- Upper jaw of the clamp that holds four arm roots in a quadcopter body. The circuit boards sit above it.
- From the body centre (x right, y to the tail), M3 screws come up from below on a 20 mm and a 30.5 mm square. This part must hold their threads: each is tightened to 1 N m and pulls about 1,670 N.
- 5 mm posts stand on it at (±15.25, 29), with M3 screws through from below.
- It must be 2 mm thick, to bring the posts to their level.
- A separate strap on the front roots has its rear edge at y = -24.8.
- Cable ties at (±8.5, -20.5) must stay reachable from above.
- The body is 43 mm wide here, narrowing beyond y = ±19.
- The plate under the arms has 15.6 x 3.6 mm battery strap slots, lengthwise at (±17.3, 0), an 11 mm hole at the body centre and a window for leads from y = 21.5 to 41.5. All must stay open from above.
- Solder joints may touch the surface. Low cost.
- 2,000 a year.

The threads decide this part. Cut straight into 2 mm of laminate, each would carry 1,670 N on about π x 3 x 2 = 19 mm², or 89 MPa in shear, too much for a thread that is used again and again. So the plate has eight 4.2 mm seats for steel press nuts, whose knurls cut their own way in. Neighbouring seats on the two squares are 7.4 mm apart, which leaves 3.2 mm of laminate between them.

Phenolic laminate keeps solder joints from shorting and is cheap. A 2.5 mm cutter routes the outline and openings, and the nut seats are drilled in the same set-up.

The outline follows the 43 mm body. At the front the edge stops at y = -16.5 between two ears, which leaves the cable ties open. The ears run on over the arm roots to y = -24.4, 0.4 mm short of the strap, so neither rides on the other. At the rear, two lugs reach 4.2 mm past the post axes, with a recess between them. An 11 mm centre hole and two 15.6 mm side slots go through.

The part in CadQuery (millimetres):

```python
"""Middle plate."""

from math import radians, tan
import cadquery as cq

PLATE_T = 2
M3_CLEAR = 3.2
NUT_SEAT = 4.2
STACK_LARGE, STACK_SMALL = 30.5, 20  # flight controller squares, 30.5 x 30.5 and 20 x 20
POST_X = 15.25
MIDDLE_POST_Y = 29
LUG = 4.2  # laminate round the screw of a short standoff, from its axis
NARROW, WAIST, FLARE_END, FLARE_ANGLE, FLARE_R = 29.5, 43, 44.5, 15, 15
CORNER_R = 3
SMALL_R = 2
CENTRE_HOLE = 11
LOW_STRAP_X, LOW_STRAP = 17.3, (15.6, 3.6)
MIDDLE_FRONT = -16.5
MIDDLE_EAR_X, MIDDLE_REAR, MIDDLE_RECESS_X = 11.5, 20.5, 10.5
BRACE_GAP = 0.4


def pair(x, y):
    return [(x, y), (-x, y)]


def square(side):
    return pair(side / 2, side / 2) + pair(side / 2, -side / 2)


REAR_POSTS = pair(POST_X, MIDDLE_POST_Y)
NUTS = square(STACK_SMALL) + square(STACK_LARGE)


def slope(angle):
    return tan(radians(angle))


def both_sides(half):
    """A whole outline from its right half."""
    return half + [(-x, y, r) for x, y, r in reversed(half) if x]


def body_edge(y):
    """Half the body's width on its flare."""
    return NARROW / 2 + (FLARE_END - abs(y)) * slope(FLARE_ANGLE)


WAIST_END = FLARE_END - (WAIST - NARROW) / 2 / slope(FLARE_ANGLE)

back, ear = MIDDLE_POST_Y + LUG, -MIDDLE_POST_Y + LUG + BRACE_GAP
rear = [(MIDDLE_RECESS_X, MIDDLE_REAR, CORNER_R), (MIDDLE_RECESS_X, back, CORNER_R), (body_edge(back), back, CORNER_R)]
side = [(WAIST / 2, way * WAIST_END, FLARE_R) for way in (1, -1)]
front = [(body_edge(ear), ear, CORNER_R), (MIDDLE_EAR_X, ear, SMALL_R), (MIDDLE_EAR_X, MIDDLE_FRONT, SMALL_R)]  # ears over the front roots
corners = both_sides(rear + side + front)

plate = cq.Workplane("XY").polyline([(x, y) for x, y, r in corners]).close().extrude(PLATE_T)
for x, y, r in corners:
    plate = plate.edges(cq.selectors.NearestToPointSelector((x, y, PLATE_T / 2))).fillet(r)

# The centre hole, the battery strap slots and the screw holes
result = (
    plate.faces(">Z")
    .workplane(origin=(0, 0, PLATE_T))
    .pushPoints([(0, 0)])
    .hole(CENTRE_HOLE)
    .pushPoints(pair(LOW_STRAP_X, 0))
    .slot2D(*LOW_STRAP, angle=90)
    .cutThruAll()
    .pushPoints(NUTS)
    .hole(NUT_SEAT)
    .pushPoints(REAR_POSTS)
    .hole(M3_CLEAR)
)
```
